This cover closes the round base of a bench robot and keeps fingers and dust off the leads inside. Its datum is the middle of the base's rim, z up and +y to the back. The rim is Ø202 outside and Ø190 inside, with M3 threads 6 mm deep on a 98 mm radius at 25°, 90° and 155° from +x. A 54 mm square joint rises through the cover. Its axis leans 28° toward -x and crosses the middle 67 mm up. Two plugs stand 17 mm out of the joint's back, over a width of 29 mm, and need room for hands and leads. A separate square collar, 60 mm outside and leaning alike, is glued on afterwards with its flat underside 66 mm up. The cover is lowered over the joint once that is fixed. It carries no load but a leaning hand. Twenty a year, for a dry laboratory.

A domed shell with a leaning square opening and a flat recess would need a mould with slides. At 20 a year it is printed from PA12 powder and painted.

The shell is half an ellipsoid, Ø202 and 77 mm high, with a 3 mm wall. A lip reaches 1.5 mm into the rim with 0.3 mm of play and centres it. The opening leaves 1.4 mm round the joint, so the cover slides down along the leaning axis until the lip meets the rim. The last 1.5 mm go straight down, as the lean would carry the lip 0.8 mm sideways; that shifts the opening 0.7 mm across the joint, which the gap allows. The collar's recess is 60.4 mm square, with 3 mm of material under its seat. A slot 34 mm wide runs 62 mm toward the back for the plugs. The hand that pushes them home needs about 34 × 18 mm of it behind them; left open, that would let a finger and dust reach the leads. The lean also lifts the plug on the +x side up to 8 mm off the shell. So a block of soft foam, 36 mm square, fills the slot from the joint's back to its end, 34 × 35 mm, and holds by its squeeze. It is 20 mm thick, as the shell falls 13 mm on that way and its wall takes 3 mm more. A notch in its front edge, 15 mm wide, 16 mm deep and 3 mm from the -x side, takes the lower plug. The block is pressed in level once that plug is in, and the higher plug then goes in over it. It goes on the parts list as a piece of its own.

Three columns of Ø12 stand inside at the back. Each has a Ø6.4 shaft for the key and a 5 mm floor under the screw's head, so an M3 × 10 reaches 5 mm into the rim. Two shallow seams, 3 mm wide, cross the top.

The model, in OpenSCAD:

```openscad
// Dome. z = 0 lies on the rim of the base, which is called the drum here; J1 is the leaning joint.
// FOOT, COLLAR_Z and COLLAR_TOP count from the drum's underside, DRUM_H below the rim.

$fn = 96;
ROUND_FN = 240;  // of the dome and its lip
eps = 0.01;

LEAN = 28;  // J1 from upright, toward -x
FOOT = [0, 0, 131];  // middle of J1's rear face
CLEARANCE = 3.4;  // M3
SIDE = 54;  // square case of J1's servo module
DRUM_D = 202;
DRUM_H = 64;
DRUM_WALL = 6;
DOME_H = 77;
DOME_WALL = 3;
DOME_LIP = 1.5;
DOME_SCREWS = [25, 90, 155];  // round the back
SEAM_SPAN = 36;
SEAM_W = 3;
SEAM_DEEP = 1.2;
TAB_ANGLE = -113;
COLLAR = 60;
COLLAR_Z = 130;
COLLAR_TOP = 142;
STRUT_GAP = 1.4;
CABLE_SLOT = [34, 62];
THROUGH = 300;

DOME_SCREW_R = (DRUM_D - DRUM_WALL) / 2;
COLLAR_X = FOOT[0] - ((COLLAR_Z + COLLAR_TOP) / 2 - FOOT[2]) * tan(LEAN);
inside = DRUM_D / 2 - DRUM_WALL;
seat_z = COLLAR_Z - DRUM_H;

// Half an ellipsoid, inset from the dome's skin; a skirt carries it on below the rim.
module half_dome(inset, skirt = 0) {
    a = DRUM_D / 2 - inset;
    b = DOME_H - inset;
    steps = ROUND_FN / 4;
    rotate_extrude($fn = ROUND_FN)
        polygon(concat(
            [[0, -skirt]],
            skirt > 0 ? [[a, -skirt]] : [],
            [for (i = [0 : steps - 1]) [a * cos(90 * i / steps), b * sin(90 * i / steps)]],
            [[0, b]]
        ));
}

// A square prism that leans with the strut, between two levels above the rim.
module round_strut(side, low, high) {
    intersection() {
        translate(FOOT - [0, 0, DRUM_H])
            rotate([0, -LEAN, 0])
                cube([side, side, THROUGH], center = true);
        translate([-THROUGH / 2, -THROUGH / 2, low])
            cube([THROUGH, THROUGH, high - low]);
    }
}

module at_screws() {
    for (a = DOME_SCREWS)
        rotate([0, 0, a])
            translate([DOME_SCREW_R, 0, 0])
                children();
}

module seams() {
    intersection() {
        difference() {
            half_dome(-1, eps);
            half_dome(SEAM_DEEP, 2 * eps);
        }
        rotate([0, 0, TAB_ANGLE + 90])
            for (side = [-1, 1])
                translate([side * SEAM_SPAN / 2 - SEAM_W / 2, -DRUM_D, -1])
                    cube([SEAM_W, 2 * DRUM_D, DRUM_D]);
    }
}

module room() {
    difference() {
        half_dome(DOME_WALL, eps);
        round_strut(COLLAR + 2 * DOME_WALL, seat_z - DOME_WALL, DOME_H + 1);
        at_screws()
            translate([0, 0, -1])
                cylinder(r = 6, h = DOME_H + 1);
    }
}

module lip() {
    rotate_extrude($fn = ROUND_FN)
        polygon([
            [inside - 3, 3],
            [inside + 3.5, 3],
            [inside + 3.5, 0],
            [inside - 0.3, 0],
            [inside - 0.3, -DOME_LIP + 0.5],
            [inside - 0.8, -DOME_LIP],
            [inside - 3, -DOME_LIP]
        ]);
}

module dome() {
    difference() {
        union() {
            difference() {
                half_dome(0);
                room();
            }
            lip();
        }
        seams();
        round_strut(COLLAR + 0.4, seat_z, DOME_H + 1);
        round_strut(SIDE + 2 * STRUT_GAP, DOME_H / 2, DOME_H + 1);

        // J1's plugs; a block of soft foam fills the rest
        translate([COLLAR_X, CABLE_SLOT[1] / 2, DOME_H / 2])
            linear_extrude(DOME_H / 2)
                offset(r = 8)
                    offset(delta = -8)
                        square(CABLE_SLOT, center = true);

        at_screws() {
            translate([0, 0, 5])
                cylinder(d = 6.4, h = DOME_H - 5);
            translate([0, 0, -eps])
                cylinder(d = CLEARANCE, h = 5 + 2 * eps);
        }
    }
}

dome();
```
